An output bearing's outer ring, 76 mm inside, 81 mm outside and 5 mm wide with up to 0.15 mm under, must be clamped by 0.02 to 0.10 mm in a robot joint, whatever the width of the bearing delivered. It rests over this part on a housing step that runs from 78 to 86 mm across, with an 86 mm wall round it; the clamping lip closes at 5.26 mm from that step, and a 76.4 mm nut turns inside the step's bore. The part passes on 2.81 kN of thrust together with 98 Nm of bending, in grease, and 1,200 joints a year each take one.

A full-width bearing needs 5.26 + 0.04 − 5.00 = 0.30 mm under it. The basic shim is therefore a flat ring of 0.3 mm sheet. The same outline is cut from 0.35, 0.40 and 0.45 mm sheet for narrower bearings, and the fitter picks the thinnest that gives at least 0.02 mm of clamping. Steps of 0.08 mm would keep the result under 0.10 mm only if every sheet were exact. With sheets ±0.01 mm off, such a step can grow to 0.10 mm and the clamping to 0.12 mm, 0.02 mm too much. The steps are therefore 0.05 mm, and all four sheets are ordered to ±0.01 mm: a step is then 0.07 mm at most and the clamping stays under 0.09 mm, while the narrowest bearing still gets 4.85 + 0.44 − 5.26 = 0.03 mm. The model below is the 0.30 mm ring; the other three differ from it only in thickness.

The bore is 78 mm, flush with the step and 0.8 mm clear of the nut. The outside is 85.8 mm, so the housing wall centres the ring within 0.1 mm.

The bearing presses on a band about 1.2 mm wide. Thrust and bending together reach some 31 N/mm there, or 26 MPa, which is little for stainless 304. Laser cutting needs no tool for the four thicknesses. Both edges must be deburred flush on both faces: the bore's edge lies under the bearing and the outer edge on the step, and a burr of 0.02 mm there would pass for clamping until it is crushed.

CAD program (CadQuery, mm):

```python
"""Bearing shim."""

import cadquery as cq

WEB_RELIEF = 78
BEARING_RELIEF = 86
SHIM = (WEB_RELIEF, BEARING_RELIEF - 0.2, 0.3)  # cut from 0.3, 0.35, 0.4 and 0.45 sheet, each within 0.01, and picked to the bearing's measured width

result = cq.Workplane("XY").circle(SHIM[1] / 2).circle(SHIM[0] / 2).extrude(SHIM[2])
```
